- Datum: z along the shaft, zero at the wrist centre of a robot arm, positive toward the tool; mm.
- The shaft joins the wrist motor's rotor to a reducer in front and to a brake and encoder behind.
- Rotor ring: bore 26, z 17 to 35, bonded.
- Ball bearing: 8 x 22 x 7, z 5 to 12, pressed on from behind.
- Reducer input: bore 8 from z = 41 forward, with a flat 0.5 deep from z = 42.5 forward, bonded; it supports this end. The shaft may reach z = 67.
- Brake disc and encoder hub: bore 6 with a flat of the same depth, between z = 1 and -28; the hub is bonded.
- Torque 0.5 N m, speed 3,750 rpm.
- 400 are needed yearly.

Everything here sits on one axis, so the shaft is turned, from both ends. C45 gives a firm bearing seat and is ample in strength: 0.5 N m in the 6 mm end is 16 x 500 / (π x 6³) = 12 MPa, and a little more beside the flat.

The diameters fall away from the middle, so each part slides on from its own end. The rotor goes over a 26 mm hub from the front, against a 29 mm shoulder at z = 17. The bearing is pressed from behind onto a seat 0.006 mm over 8, against a 10 mm collar that touches only its inner ring. Between hub and reducer the shaft is 12 mm thick. This part ends at z = 40.5, which leaves a gap of 0.5 mm to the face of the reducer's input. If it ended right on that face, at z = 41, any excess in the stack of lengths would press on the input and the ball bearing when the reducer is screwed down.

Two milled flats drive the reducer's input in front and the brake and encoder behind, with no keys in such small diameters. The flats have 0.06 mm of play, about 2 degrees each way, which the bond takes up in the input and the encoder hub. The shaft is 88 mm long.

CAD program (CadQuery, mm):

```python
"""Rotor shaft."""

import cadquery as cq

LEAD_IN = 0.5  # chamfer on seats and pilots
SLIP = 0.06  # comes off the diameter of a pilot
TIGHT_SMALL = 0.006
REDUCER = {"depth": 15, "bore": 8, "stub": 2}

SEAT6 = 58
SLEEVE_END = 3

STATOR = (50, 35, 14, 19)
ROTOR_BORE, ROTOR_BEARING = 26, (8, 22, 7)
END_WALL = 9
BRAKE = (46, 25, 40, 6)  # diameter, length, bolt circle, bore
SHAFT_END, FLAT_DEPTH = SLEEVE_END - 31, 0.5
SHAFT_TIP = SEAT6 + 2
INPUT_GAP = 0.5  # from the 12 mm part to the face of the reducer's input, for the stack of lengths
SHAFT_FLATS = [(REDUCER["bore"], SEAT6 - REDUCER["depth"] - REDUCER["stub"] + 1, SHAFT_TIP), (BRAKE[3], SHAFT_END, SLEEVE_END)]  # diameter, from, to

floor, low = SLEEVE_END + END_WALL, STATOR[3] - 2
stub, high, hub = SEAT6 - REDUCER["depth"] - REDUCER["stub"] - INPUT_GAP, STATOR[3] + STATOR[2] + 2, (ROTOR_BORE - SLIP) / 2
rear, seat, collar, front = (BRAKE[3] - SLIP) / 2, (ROTOR_BEARING[0] + TIGHT_SMALL) / 2, ROTOR_BEARING[0] / 2 + 1, (REDUCER["bore"] - SLIP) / 2

shaft = (
    cq.Workplane("XZ")
    .polyline([
        (0, SHAFT_END),
        (rear - LEAD_IN, SHAFT_END), (rear, SHAFT_END + LEAD_IN),
        (rear, floor - 8),
        (seat - LEAD_IN, floor - 8), (seat, floor - 8 + LEAD_IN),
        (seat, floor), (collar, floor),
        (collar, low - 2), (hub + 1.5, low - 2),
        (hub + 1.5, low), (hub, low),
        (hub, high - LEAD_IN), (hub - LEAD_IN, high),
        (6, high), (6, stub), (front, stub),
        (front, SHAFT_TIP - LEAD_IN), (front - LEAD_IN, SHAFT_TIP),
        (0, SHAFT_TIP),
    ])
    .close()
    .revolve(360, (0, 0, 0), (0, 1, 0))
)

for d, z0, z1 in SHAFT_FLATS:
    flat = cq.Workplane("XY", origin=(d / 2 - FLAT_DEPTH - SLIP, 0, z0)).box(d, 2 * d, z1 - z0, centered=(False, True, False))
    shaft = shaft.cut(flat)

result = shaft
```
